One contact in the motor's power socket is protective earth. It must reach both the stator core and a steel tie sleeve before resin is moulded over everything.

Take the motor's axis as datum, x sideways and y up, looking at the core's end face.
- The plug accepts a 1.2 mm pin at x = -0.7, standing 4.5 above the socket's seat at y = 33.8. The row of pins is centred 0.6 mm off the core's end face.
- The core's rim is at radius 28. Coil insulators cover the end face out to radius 26.1.
- The sleeve is 4.5 mm in diameter, at (16, 26.3), and runs past the core.

The path must be at least as heavy as the phases, which use 1.2 mm pins for 4.3 A peak. No joint may depend on a loose lead. Quantity: 40,000 a year.

A single wire can do the whole job, so there is no joint between plug and core. I cut it from 1.2 mm brass, the plug's size and the phases' section, bend it once and gold plate it for the contact.

With the row 0.6 mm off the core, a 1.2 mm wire lies flat on the end face. The pin drops 5.8 mm below the seat, turns through 74 degrees on a 1.5 mm radius and runs 18.5 mm sideways, measured to the corner of its centre line. That run passes 26.8 mm from the axis. Its inner edge is then at 26.2, which is 0.1 outside the insulators, and it still lies on the core's rim.

The same line just touches the inner side of the sleeve: 2.85 mm between centres is the sum of the two radii. It runs on 2 mm past that point, to leave length for the brazed joint. Both ends are chamfered 0.2, so the top one leads into the plug.

CAD program (build123d, mm):

```python
"""Earth pin. One wire from the plug to the core and to a tie sleeve, as thick as the phases' pins.

The origin is where the pin's centre line crosses the socket's seat, at x = -0.7, y = 33.8 from the motor's axis.
Z is up (the motor's y), X runs against the motor's x, and Y points away from the core's end face.
"""

import math
from build123d import *

SEAM = 0.2
TIE_AT = (16, 26.3)
SLEEVE = (3.3, 4.5)  # steel, round each tie bolt from flange to housing
EARTH_R = 26.8
EARTH_LAP = 2
POWER_AT = (-5.5, 33.8, 38.5, 0)
PIN_D = 1.2
PIN_PITCH = 3.2
PIN_UP = 4.5
PIN_BEND = 1.5


def polar(radius, angle):
    return radius * math.cos(math.radians(angle)), radius * math.sin(math.radians(angle))


def station(z):
    return Plane.XY.offset(z)


def row(count, pitch):
    return [(k - (count - 1) / 2) * pitch for k in range(count)]


POWER_PINS = row(4, PIN_PITCH)
EARTH_PIN, *PHASE_PINS = POWER_PINS


def bent_pin(plane, drop, end, room=0):
    """Comes down through the socket by drop, and bends toward end."""
    with BuildPart() as pin:
        with BuildLine(plane):
            FilletPolyline((0, PIN_UP), (0, -drop), end, radius=PIN_BEND)
        with BuildSketch(station(PIN_UP)):
            Circle(PIN_D / 2 + room)
        sweep()
        chamfer([end.edge() for end in pin.faces().filter_by(GeomType.PLANE)], SEAM)
    return pin.part


def earth_path():
    """The earth pin's drop, its bend and its run along the core's end face to the inner side of the nearest sleeve."""
    reach, x = math.hypot(*TIE_AT), POWER_AT[0] - EARTH_PIN
    lead = math.acos((EARTH_R + (SLEEVE[1] + PIN_D) / 2) / reach)
    bend = math.degrees(math.atan2(TIE_AT[1], TIE_AT[0]) + lead)
    c, s = polar(1, bend)
    y = (EARTH_R - x * c) / s
    return POWER_AT[1] - y, bend, y * c - x * s + reach * math.sin(lead) + EARTH_LAP


room = 0

drop, bend, run = earth_path()
down, across = polar(run, bend)

result = bent_pin(Plane.XZ, drop, (-across, -drop - down), room)
```
